A slotted encoder disc must turn with the ball screw of a syringe pump, at up to 900 rpm, and this part joins the two. Measured from the top face of the screw's upper bearing, the 6 mm journal rises 9.75 mm and has a flat 0.5 mm deep from 1.5 mm upward; the disc, 0.5 mm thick with a 9 mm bore, has its middle plane at 8 mm. The bearing's inner ring is 8.2 mm across, and its outer ring stands still at the same level. Fixed optical sensors reach to 7.5 mm from the axis, above and below the disc. The pump maker needs 1,200 a year.

Everything here is round and must run true, so the hub is turned from 6061-T6 bar, with a bore for the 6 mm journal.

It stands on the bearing's inner ring. A nose 8 mm across and 0.8 mm high touches that ring alone; the full body would rub on the outer one. Above the nose the body is 13 mm across, 1 mm clear of the sensors.

The shoulder lies 7.75 mm above the bearing, which puts the middle of the 0.5 mm disc at 8 mm. A spigot of 8.85 mm centres the disc with 0.15 mm of play, room for a film of glue, and ends level with the journal. A cross hole for an M3 set screw, 4.3 mm up, meets the journal's flat, so the hub can't slip.

The part in FreeCAD (millimetres):

```python
"""Encoder hub. Bears on the top bearing's inner ring and carries the encoder disc"""

import FreeCAD as App
import Part
from FreeCAD import Vector

LEAD_IN = 0.4
JOURNAL_D = 6
TOP_Z = 157
TOP_H = 14
DISC_T = 0.5
DISC_PLAY = 0.15
ENCODER_Z = 179
HUB_D, HUB_NOSE_D, HUB_NOSE_H, HUB_SPIGOT_D, HUB_SPIGOT_H, HUB_SET_Z = 13, 8, 0.8, 9, 2, 4.3
HUB_SEAT = ENCODER_Z - DISC_T / 2 - TOP_Z - TOP_H


def seat(d, depth):
    """A reamed or bored hole with a lead-in, going up from the origin."""
    r = d / 2
    bore = Part.makeCylinder(r, depth)
    lead_in = Part.makeCone(r + LEAD_IN, r, LEAD_IN)
    return [bore, lead_in]


LEFT = Vector(-1, 0, 0)

hub = Part.makeCylinder(HUB_NOSE_D / 2, HUB_NOSE_H)
hub = hub.multiFuse([
    Part.makeCylinder(HUB_D / 2, HUB_SEAT - HUB_NOSE_H, Vector(0, 0, HUB_NOSE_H)),
    Part.makeCylinder((HUB_SPIGOT_D - DISC_PLAY) / 2, HUB_SPIGOT_H, Vector(0, 0, HUB_SEAT)),
]).removeSplitter()
top_edges = [e for e in hub.Edges if abs(e.CenterOfMass.z - HUB_SEAT - HUB_SPIGOT_H) < 1e-4]
hub = hub.makeChamfer(0.3, top_edges)
for tool in seat(JOURNAL_D, HUB_SEAT + HUB_SPIGOT_H):
    hub = hub.cut(tool)
hub = hub.cut(Part.makeCylinder(1.5, HUB_D / 2, Vector(-HUB_D / 2, 0, HUB_SET_Z), -LEFT))

result = hub.removeSplitter()
Part.show(result)
```
